The upper arm of a robot has two side plates; this one carries the elbow's gear case. Datum: the shoulder's axis, x along the arm, y up.

- (0, 0): trunnion with a 90 mm spigot and six M6 screws on a 106 mm circle.
- (135, 0): cross tube, four M8 screws and two 10 mm dowels on a 78 mm circle.
- (577, -57): gear case on the inner face, its foot 104 mm across, with eight M8 screws and two 10 mm dowels on an 84 mm circle. An angle sensor, 45 mm across its ears, sticks out of its middle.
- x = 290 to 662: a folded box joins both plates, its top at y = 78.
- M20 cable glands at (326, -22) and (326, -62); a cable post, M6, at (232, -24); a 4 mm lead at (470, -40).
- Strain sensor, M6, at (370, -88) and (430, -88).

The elbow's peak is 1,200 N m. Outdoors. 25 a year.

The elbow's torque enters here and leaves by the box and the cross tube. I cut the plate by laser from 12 mm 6061, which welds to the box.

If the two dowels carried the peak alone, each would take 1,200 / 0.084 = 14.3 kN. The faced seat leaves 11 mm of plate, but the dowels reach only 10 mm into it, and the last 1 mm is their chamfer. On the other 9 mm that is 159 MPa of bearing pressure, and 6061-T6 yields at 240 or more. The full 12 mm gives the M20 glands eight turns of thread, so they need no nuts.

The plate deepens from the shoulder towards the elbow, and its lower corner has an 80 mm radius round the gear case. A 62 mm window passes the sensor, and also the cutter that faces the inner seat from behind. That seat, 105 mm across and 1 mm deep, the trunnion's bore and the dowel holes are cut after welding, so that distortion does not tilt the joints.

The part in build123d (millimetres):

```python
"""Right arm plate."""

import math
from types import SimpleNamespace as Sizes
from build123d import *

TAPERS = {30204: (20, 47, 15.25, 14, 12), 30205: (25, 52, 16.25, 15, 13), 30207: (35, 72, 18.25, 17, 15), 30210: (50, 90, 21.75, 20, 17), 32005: (25, 47, 15, 15, 11.5),
          32006: (30, 55, 17, 17, 13), 32007: (35, 62, 18, 18, 14), 32008: (40, 68, 19, 19, 14.5)}  # ISO 355: bore, outside, and the widths of the whole, the cone and the cup
ARM_T = 12
ARM_R = 78
ELBOW_AT = (577, -57)
BOX_FROM = 290
BOX_TO = 662
LOAD_SENSOR_AT = (400, -88)
LOAD_SENSOR_SPAN = 60
CROSS_TUBE_AT = 135
CROSS_BOLT_R = 39
TRUNNION_D = 90
TRUNNION_BOLT_R = 53
SPOT = 1  # the seats of gear cases and flanges are faced so deep after welding, in line with the trunnions' bores
LARGE = Sizes(name="Shoulder", module=4, teeth=52, worm_d=42, thread=40, face=32, hub=24, hex=43, radius=123, block=95, side=43, bolt=35, screw=6, stub=19, motor_d=80,
              front=TAPERS[30210], rear=TAPERS[32008], ends=TAPERS[30205], seal=(60, 80, 8), lid=55, out=71, back=57, flange=130, out_r=50, out_screw=12, foot_r=58, foot_screw=10, window=82)
MEDIUM = Sizes(name="Elbow", module=4, teeth=36, worm_d=42, thread=34, face=30, hub=16, hex=34, radius=93, block=76, side=35, bolt=28, screw=5, stub=19, motor_d=70,
               front=TAPERS[32008], rear=TAPERS[32006], ends=TAPERS[30205], seal=(48, 62, 8), lid=44, out=58, back=46, flange=96, out_r=37, out_screw=10, foot_r=42, foot_screw=8, window=62)
SMALL = Sizes(name="Wrist", module=3, teeth=40, worm_d=36, thread=26, face=24, hub=14, hex=30, radius=79, block=66, side=32, bolt=25.5, screw=5, stub=16, motor_d=62,
              front=TAPERS[32007], rear=TAPERS[32005], ends=TAPERS[30204], seal=(42, 55, 8), lid=44, out=58, back=46, flange=78, out_r=31, out_screw=8, foot_r=35, foot_screw=8, window=46)
JAW = Sizes(module=2, teeth=33, worm_d=24, thread=20, face=16)
for size in (LARGE, MEDIUM, SMALL, JAW):
    size.helix = math.degrees(math.asin(size.module / size.worm_d))  # about 5 degrees: the worm holds its load
    size.lead = math.pi * size.module / math.cos(math.radians(size.helix))
    size.pitch_r = size.lead * size.teeth / 2 / math.pi
    size.centres = size.pitch_r + size.worm_d / 2
FOOT_DOWEL_AT = 22.5
CLEAR = {3: 3.4, 4: 4.5, 5: 5.5, 6: 6.6, 8: 9, 10: 11, 12: 13.5, 20: 20.5, 32: 32.5}
UP = (0, 0, 1)
DOWN = (0, 0, -1)
HANGING = (Align.CENTER, Align.CENTER, Align.MAX)


def polar(r, angle):
    return r * math.cos(math.radians(angle)), r * math.sin(math.radians(angle))


def circle_of(r, count, z=0, start=0, centre=(0, 0)):
    return [(centre[0] + x, centre[1] + y, z) for x, y in (polar(r, start + 360 * k / count) for k in range(count))]


def grid(xs, ys, zs=(0,)):
    return [(x, y, z) for x in xs for y in ys for z in zs]


def both(v):
    return -v, v


def frame(origin, z_dir, x_dir=None):
    return Plane(origin=origin, x_dir=x_dir, z_dir=z_dir).location


def outline(*corners, bevel=False):
    """A face through (x, y) corners; a third number rounds the corner, or bevels it."""
    ends = []
    for k, corner in enumerate(corners):
        p, size = Vector(corner[:2]), corner[2] if len(corner) > 2 else 0
        a, b = ((Vector(corners[j % len(corners)][:2]) - p).normalized() for j in (k - 1, k + 1))
        half = math.radians(a.get_angle(b)) / 2
        back = size if bevel else size / math.tan(half)
        middle = p + (a + b).normalized() * (size / math.sin(half) - size) if size else p
        ends.append((p + a * back, middle, p + b * back, size))
    edges = []
    for (start, middle, end, size), following in zip(ends, ends[1:] + ends[:1]):
        if size:
            edges.append(Edge.make_line(start, end) if bevel else Edge.make_three_point_arc(start, middle, end))
        if (following[0] - end).length > 1e-6:
            edges.append(Edge.make_line(end, following[0]))
    face = Face(Wire(edges))
    return face if face.normal_at().Z > 0 else -face


def holes(points, d, depth, way=DOWN):
    """Plain holes from their mouths; at a screw's own diameter they are tapped through."""
    with Locations(*[frame(p, -Vector(way)) for p in points]):
        Cylinder(d / 2, depth, align=HANGING, mode=Mode.SUBTRACT)


GROMMET_D = 10.5


def flange_dowels(size, z=0, centre=(0, 0)):
    """Two dowels, as thick as the screws, carry the joint's torque"""
    return circle_of(size.out_r, 2, z, 90, centre)


def foot_dowels(size, z=0, centre=(0, 0), start=FOOT_DOWEL_AT):
    return circle_of(size.foot_r, 2, z, start, centre)


def foot_boss(size):
    return size.foot_r + size.foot_screw + 2


def trunnion_holes(centre):
    holes([(*centre, 0)], TRUNNION_D, ARM_T, UP)
    holes(circle_of(TRUNNION_BOLT_R, 6, 0, 0, centre), 6, ARM_T, UP)


def spot_face(centre, d, face):
    holes([(*centre, face)], d + 1, SPOT, DOWN if face else UP)


def flange_holes(size, centre, t, face, middle=16):
    """face is the z of the side that the flange lies on."""
    spot_face(centre, size.flange, face)
    holes([(*centre, 0)], middle, t, UP)
    holes(circle_of(size.out_r, 6, 0, 0, centre), CLEAR[size.out_screw], t, UP)
    holes(flange_dowels(size, 0, centre), size.out_screw, t, UP)


def case_holes(size, centre, t, face, dowel_at, turn=0):
    """The window takes the angle sensor, and passes the cutter that faces an inner seat from behind."""
    spot_face(centre, 2 * foot_boss(size), face)
    holes([(*centre, 0)], size.window, t, UP)
    holes(circle_of(size.foot_r, 8, 0, turn, centre), CLEAR[size.foot_screw], t, UP)
    holes(foot_dowels(size, 0, centre, turn + dowel_at), size.out_screw, t, UP)


CROSS_BOLTS, CROSS_DOWELS = circle_of(CROSS_BOLT_R, 4, 0, 45), circle_of(CROSS_BOLT_R, 2, 0, 90)  # the tube takes the elbow's torque to the left plate
ARM_GLANDS, SENSOR_WAY = [(BOX_FROM + 36, v, 0) for v in (-22, -62)], (470, -40, 0)
CABLE_POST_AT = (232, -24, 0)
LOAD_SENSOR_FEET = grid(both(LOAD_SENSOR_SPAN / 2), (0,))
LOAD_SENSOR_SCREWS = [(LOAD_SENSOR_AT[0] + x, LOAD_SENSOR_AT[1], 0) for x, _, _ in LOAD_SENSOR_FEET]
hand = 1

low = ELBOW_AT[1] - (BOX_TO - ELBOW_AT[0])
with BuildPart() as piece:
    extrude(outline((-ARM_R, ARM_R, ARM_R - 5), (-ARM_R, 8 - ARM_R, ARM_R - 5), (BOX_TO, low - 8, 80), (BOX_TO, ARM_R, 2)), ARM_T)
    holes([(CROSS_TUBE_AT + x, y, 0) for x, y, _ in CROSS_BOLTS], CLEAR[8], ARM_T, UP)
    holes([(CROSS_TUBE_AT + x, y, 0) for x, y, _ in CROSS_DOWELS], 10, ARM_T, UP)
    if hand > 0:
        trunnion_holes((0, 0))
        case_holes(MEDIUM, ELBOW_AT, ARM_T, 0, -FOOT_DOWEL_AT)
        holes(ARM_GLANDS, 20, ARM_T, UP)
        holes([CABLE_POST_AT], 6, ARM_T, UP)
        holes([SENSOR_WAY], GROMMET_D, ARM_T, UP)
        holes(LOAD_SENSOR_SCREWS, CLEAR[6], ARM_T, UP)
    else:
        flange_holes(LARGE, (0, 0), ARM_T, 0)
        trunnion_holes(ELBOW_AT)

result = piece.part
```
